- Two of these stiffen a cabinet's flat roof, a 2 mm sheet, from below, and a heat baffle hangs from them.
- They run from side to side, centred 130 mm in front of and behind a bushing's axis. The side walls' inner faces are 797 mm apart.
- The bushing stands on the roof 178 mm left of the cabinet's middle. A line may pull it forwards or backwards with 500 N, 280 mm above the roof.
- Between the ribs, a transformer cradle and two lifting angles reach up to 105 mm from the axis.
- The baffle weighs 3.3 kg. On each rib it needs two M6 threads pointing down, 275 mm left and right of the cabinet's middle.
- Damp outdoor air, and hot air for some minutes after a fault.
- Yearly need: 400.

The pull on the bushing makes 500 N x 0.28 m = 140 N m. Across ribs 260 mm apart that is 540 N up on one and down on the other.

A folded channel suits this, because its two legs, welded to the roof, make a closed box with it. The rib is 304 like the damp surroundings ask, 2 mm thick, laser cut and bent: 40 mm wide, 22 mm high and 790 mm long. It leaves 3.5 mm at each side wall.

Taken as a beam of 800 mm loaded 222 mm from one end, it sees 540 x 222 x 578 / 800 = 87 N m. With a 40 mm strip of roof as its upper flange the section has about 1840 mm³, so the stress is 47 MPa. The open channel alone would see almost four times that.

The 40 mm width starts 110 mm from the bushing's axis, 5 mm clear of the lifting angles.

Two 6 mm holes take clinch studs for the baffle. Their heads end up inside the box, so they are pressed in before the rib is welded on.

The part in FreeCAD (millimetres):

```python
"""Roof rib."""

import FreeCAD as App
import Part
from FreeCAD import Vector

DECK_T = 2
ROOF_RIB_W = 40
ROOF_RIB_H = 22
ROOF_RIB_L = 790
BAFFLE_W = 600
HANGER_W = 50
BAFFLE_STUDS = BAFFLE_W - HANGER_W


def rounded_bar(w, h, length, radius):
    """A bar along y with its top on z = 0 and its two long lower edges rounded."""
    bar = Part.makeBox(w, length, h, Vector(-w / 2, -length / 2, -h))
    edges = [e for e in bar.Edges
             if abs(e.CenterOfMass.y) < 1e-6 and abs(e.CenterOfMass.z + h) < 1e-6]
    return bar.makeFillet(radius, edges)


def channel(w, h, length, t):
    """A stiffener along y; its legs end on z = 0 and its back lies toward -z."""
    # bends have an inside radius of t
    return rounded_bar(w, h, length, 2 * t).cut(rounded_bar(w - 2 * t, h - t, length, t))


rib = channel(ROOF_RIB_W, ROOF_RIB_H, ROOF_RIB_L, DECK_T)
for y in (-BAFFLE_STUDS / 2, BAFFLE_STUDS / 2):
    # for clinch studs M6
    rib = rib.cut(Part.makeCylinder(6 / 2, ROOF_RIB_H + 2, Vector(0, y, -ROOF_RIB_H - 1)))

result = rib
Part.show(result)
```
